Carriage and ball nut of a linear stage in one piece. Datum: screw axis and mid-length.

- Screw: 12 mm, lead 10 right-hand; 2.4 mm balls on 6.2 radius; thrust 170 N
- Deflectors: one per end, lifting balls out 18.5 from mid-length into a return way 10.5 below the axis. Each is a slot-shaped insert 3.65 wide, 12.9 long, 11.5 deep, its centre line 5.7 from the axis
- Guide: 4 mm balls at ±19.35, 3.8 and 11 below, touching at 45 degrees; up to 150 N a contact; returned 7.4 inboard
- Rail channel: 40 wide; screw heads 16 below the axis
- End caps, 54 apart: M2.5 at ±9, 6.3 above and ±6.3, 12 below; 2 mm pins at ±13.5, 7 above
- Table: seat 10 above, straddling the block between sides 37.5 apart; four M5 at ±14, ±15
- No form or thread grinding
- 1,500 a year

Two sets of ball tracks need a hard skin, while the threads around them need a tough core. That calls for 16MnCr5, case hardened to 60 HRC with a 0.6 mm case. The tapped holes are filled with stop-off paste before carburising, since their threads are less than 0.5 mm high and the case would make them brittle right through.

The block is milled from flat bar to 37.4 x 25 x 54 mm. The guide tracks are flat-ground 90 degree vees, relieved at the root for the wheel's edge. They open out over the last 2 mm at each end, so balls take up load gradually. The nut's groove is also a vee, turned with inserts and lapped after hardening, since no thread grinder is available.

Guide balls return through 4.3 mm bores, which leave 2.2 mm of steel to the track's relief. The nut's return bore is 2.7 mm. With the exits 18.5 mm either side of the middle, 3.7 turns carry load.

The M5 threads are 8 mm deep and stop above the return bores. They leave 2.2 mm to the block's flank.

The part in build123d (millimetres):

```python
"""Nut block. Guide block and ball nut in one. Y is up, and Z runs along the screw toward the stage's motor"""

from math import acos, atan, cos, degrees, pi, sqrt
from build123d import *

LEAD_IN = 0.5
EDGE = 0.3
PITCH = {2.5: 0.45, 3: 0.5, 4: 0.7, 5: 0.8}
TAP_RUN_OUT = 2  # pitches of drilled hole under a blind thread
GUIDE_BALL_D = 4
TRACK_X, TRACK_YS = 19.35, (-3.8, -11)
VEE_DEPTH = GUIDE_BALL_D / 2 * sqrt(2)  # from the ball's centre to the vee's point
RELIEF_D, RELIEF_DEPTH = 1.5, 2.3  # at the point of the block's vees, for the wheel's edge
CROWN_D, CROWN_END_D, CROWN_L = 3.9, 4.5, 2.5  # the block's tracks open out at both ends, so that the balls take up load on a ramp
TURN_R = 3.7
RETURN_D = 4.3
RETURN_X = TRACK_X - 2 * TURN_R
TRACKS, RETURNS = ([(side * x, y) for side in (-1, 1) for y in TRACK_YS] for x in (TRACK_X, RETURN_X))
LEAD = 10
NUT_BALL_D = 2.4
PITCH_R = 6.2
NUT_BORE = 12.8
NUT_ROOT_W = 0.8
LEAD_ANGLE = atan(LEAD / (2 * pi * PITCH_R))
GROOVE_FIT_R = NUT_BALL_D / 2 * sqrt((1 + 1 / cos(LEAD_ANGLE) ** 2) / 2)  # the ball's reach at 45 degrees in a section through the axis
NUT_RETURN_R = 10.5
NUT_RETURN_D = 2.7
NUT_EXIT_ANGLE = 270 - degrees(acos(PITCH_R / NUT_RETURN_R))
NUT_EXIT_Z = LEAD * (2 + (NUT_EXIT_ANGLE - 270) / 360)  # 3.7 loaded turns in all
NUT_GROOVE_END = -NUT_EXIT_Z - 0.7  # the groove is open at the motor's end, and runs out in the far pocket
POCKET_X, POCKET_W, POCKET_RUN, POCKET_UNDER = 5.7, 3.8, 9.6, 3
BLOCK_W, BLOCK_L, BLOCK_TOP, BLOCK_BOTTOM = 37.4, 54, 10, -15
BLOCK_HOLES = [(x, z) for x in (-14, 14) for z in (-15, 15)]
BLOCK_THREAD = 8
CAP_SCREWS = [(side * x, y) for side in (-1, 1) for x, y in ((9, 6.3), (6.3, -12))]
CAP_THREAD = 5
CAP_PINS = [(-13.5, 7), (13.5, 7)]
CAP_PIN_D = 2
CAP_PIN_L = 2
HIGH = (Align.CENTER, Align.CENTER, Align.MAX)


def face_up(y):
    """A plane at height y that looks up; its y runs along -Z."""
    return Plane((0, y, 0), x_dir=(1, 0, 0), z_dir=(0, 1, 0))


def face_back(z):
    """A plane at z that looks away from the motor; its x runs along -X."""
    return Plane((0, 0, z), x_dir=(-1, 0, 0), z_dir=(0, 0, -1))


def blind_thread(d, depth):
    """A tapped hole and the run-out that is drilled under it."""
    Hole(d / 2, depth)
    Hole((d - PITCH[d]) / 2, depth + TAP_RUN_OUT * PITCH[d])


def led_in_hole(d, depth, lead_in=EDGE):
    """A seat with a chamfer at its mouth."""
    Hole(d / 2, depth)
    Cone(d / 2 - lead_in, d / 2 + lead_in, 2 * lead_in, align=HIGH, mode=Mode.SUBTRACT)


def vee(depth, way, root=0):
    """The section of a 90 degree groove from the ball's centre on, with its point at way * depth, cut off to a root of that width."""
    with BuildSketch() as section:
        Polygon((0, way * depth), (0, -way * depth), *[(way * (depth - root / 2), way * y) for y in sorted({-root / 2, root / 2})], align=None)
    return section.sketch


def groove_turn(section, rise=LEAD):
    """A ball groove from angle 0 at z = 0, by default one turn of it."""
    return Solid.sweep((Plane.XZ * Pos(PITCH_R, 0) * section).face(), Wire([Edge.make_helix(LEAD, rise, PITCH_R)]), is_frenet=True)


def pocket_outline(play=0):
    """The deflector's pocket, with X through the point where the balls leave the groove."""
    with BuildSketch() as outline:
        with Locations((POCKET_X, POCKET_RUN / 2)):
            SlotCenterToCenter(POCKET_RUN, POCKET_W - play, rotation=90)
    return outline.sketch


BLOCK_ENDS = [Plane.XY.offset(BLOCK_L / 2), face_back(-BLOCK_L / 2)]
POCKET_DEPTH = BLOCK_L / 2 - NUT_EXIT_Z + POCKET_UNDER

with BuildPart() as block:
    with BuildSketch() as section:
        with Locations((0, BLOCK_BOTTOM)):
            Rectangle(BLOCK_W, BLOCK_TOP - BLOCK_BOTTOM, align=(Align.CENTER, Align.MIN))
        chamfer(section.vertices(), LEAD_IN)
        for x, y in TRACKS:
            with Locations((x, y)):
                add(vee(VEE_DEPTH, -x / TRACK_X), mode=Mode.SUBTRACT)
                SlotCenterToCenter(2 * RELIEF_DEPTH, RELIEF_D, mode=Mode.SUBTRACT)
        with Locations(*RETURNS):
            Circle(RETURN_D / 2, mode=Mode.SUBTRACT)
        Circle(NUT_BORE / 2, mode=Mode.SUBTRACT)
        with Locations((0, -NUT_RETURN_R)):
            Circle(NUT_RETURN_D / 2, mode=Mode.SUBTRACT)
    extrude(amount=BLOCK_L / 2, both=True)
    turn = groove_turn(vee(GROOVE_FIT_R * sqrt(2), 1, NUT_ROOT_W))
    for k in range(5):
        with Locations(Location((0, 0, NUT_GROOVE_END + k * LEAD), 270 + 360 * NUT_GROOVE_END / LEAD)):
            add(turn, mode=Mode.SUBTRACT)
    for end in BLOCK_ENDS:
        extrude(end * Rot(0, 0, NUT_EXIT_ANGLE) * pocket_outline(), amount=-POCKET_DEPTH, mode=Mode.SUBTRACT)
    with Locations(*BLOCK_ENDS):
        Cone(NUT_BORE / 2 - LEAD_IN, NUT_BORE / 2 + LEAD_IN, 2 * LEAD_IN, align=HIGH, mode=Mode.SUBTRACT)
        with Locations(*TRACKS):
            Cone(CROWN_D / 2, CROWN_END_D / 2, CROWN_L, align=HIGH, mode=Mode.SUBTRACT)
        with Locations(*RETURNS):
            led_in_hole(RETURN_D, 2 * EDGE)
        with Locations(*CAP_SCREWS):
            blind_thread(2.5, CAP_THREAD)
        with Locations(*CAP_PINS):
            Hole(CAP_PIN_D / 2, CAP_PIN_L + 1)
    with Locations(face_up(BLOCK_TOP)), Locations(*BLOCK_HOLES):
        blind_thread(5, BLOCK_THREAD)

result = block.part
```
